- One of the rails across the front wall of a dishwasher rack, just under the top one.
- Datum: mid-width; the plane of the posts' front faces; the height at which this rail crosses them.
- Five 3.5 mm posts at x = -191, -85, -13, 111 and 187, and two 4 mm handle legs at x = ±72.5, all behind that plane.
- A 3.5 mm corner post each side, axis at x = ±246.3, 50.3 mm behind the plane.
- The top rail, 4 mm wire, runs 17 mm higher at the front and climbs to 32 mm at the corner posts.
- A 3 mm side rail starts 68 mm behind the plane at x = ±258.2, 23.5 mm up.
- A tug on the handle presses each leg forward with about 12 N here.
- Hot alkaline water.
- 200,000 a year.

I use the top rail's 4 mm wire, in S355, so both come off one coil and weld alike. Strength is no issue: 12 N between posts 124 mm apart gives about 50 MPa.

The rail lies in front of the posts, bends back at x = ±221 and slants past the outside of the corner posts. It climbs on the slant by 15 mm up to the post, which keeps it 17 mm below the top rail all the way.

It ends there, 8 mm farther back than the post's axis. Had it gone on climbing and turned along the side wall, it would have run 19.5 mm up, and between it and the side rail only 0.5 mm would stay open: a slit that the coat can't seal. So it has just two bends, both of 6 mm radius, and chamfered ends. It is welded at every crossing, then coated with the basket.

CAD program (CadQuery, mm):

```python
"""Second front rail, placed as in the rack: the brief's datum is at x = 0, y = -240.28, z = 150.5, and +Y points to the back."""

from math import atan2, cos, hypot, sin, tan
import cadquery as cq

THICK = 4.0
BEND = 1.5  # centre-line radius, in wire diameters
END_CHAMFER = 0.6  # lets the coat cover a cut end
SINK = 0.28  # crossed wires sink about 0.5 into each other as they are welded; less is drawn
WALL_X = 257
FRONT_Y, FRONT_X, SLANT_Y = -242, 221, -175
FRONT_RAIL = (150.5, 170)  # height at the front and at the side
RAIL_X = WALL_X + THICK / 2 - SINK
ROW_Y = -180
SHORT_REACH = 10
FRONT_CROSS_Y = ROW_Y - SHORT_REACH


def slant_x(y):
    """Where the front rails' slanted corners lie."""
    return FRONT_X + (RAIL_X - FRONT_X) * (y - FRONT_Y) / (SLANT_Y - FRONT_Y)


# the rail lies in one plane, which rises from the front to the sides
z, side_z = FRONT_RAIL
rise, run = side_z - z, SLANT_Y - FRONT_Y
plane = cq.Plane(origin=(0, FRONT_Y, z), xDir=(1, 0, 0), normal=(0, -rise, run))

y = FRONT_CROSS_Y + 8  # this rail ends just past the corner post
end_x, end_y = slant_x(y), (y - FRONT_Y) * hypot(1, rise / run)

radius = BEND * THICK
angle = atan2(end_y, end_x - FRONT_X)
setback = radius * tan(angle / 2)  # from the corner to the ends of its bend
bend_x, bend_y = FRONT_X + setback * cos(angle), setback * sin(angle)

centre = (
    cq.Workplane(plane)
    .moveTo(end_x, end_y)
    .lineTo(bend_x, bend_y)
    .tangentArcPoint((FRONT_X - setback, 0), relative=False)
    .lineTo(-(FRONT_X - setback), 0)
    .tangentArcPoint((-bend_x, bend_y), relative=False)
    .lineTo(-end_x, end_y)
    .wire()
)

start = plane.toWorldCoords((end_x, end_y))
corner = plane.toWorldCoords((FRONT_X, 0))

result = (
    cq.Workplane(cq.Plane(origin=start, normal=corner - start))
    .circle(THICK / 2)
    .sweep(centre)
    .faces("%PLANE")
    .edges()
    .chamfer(END_CHAMFER)
)
```
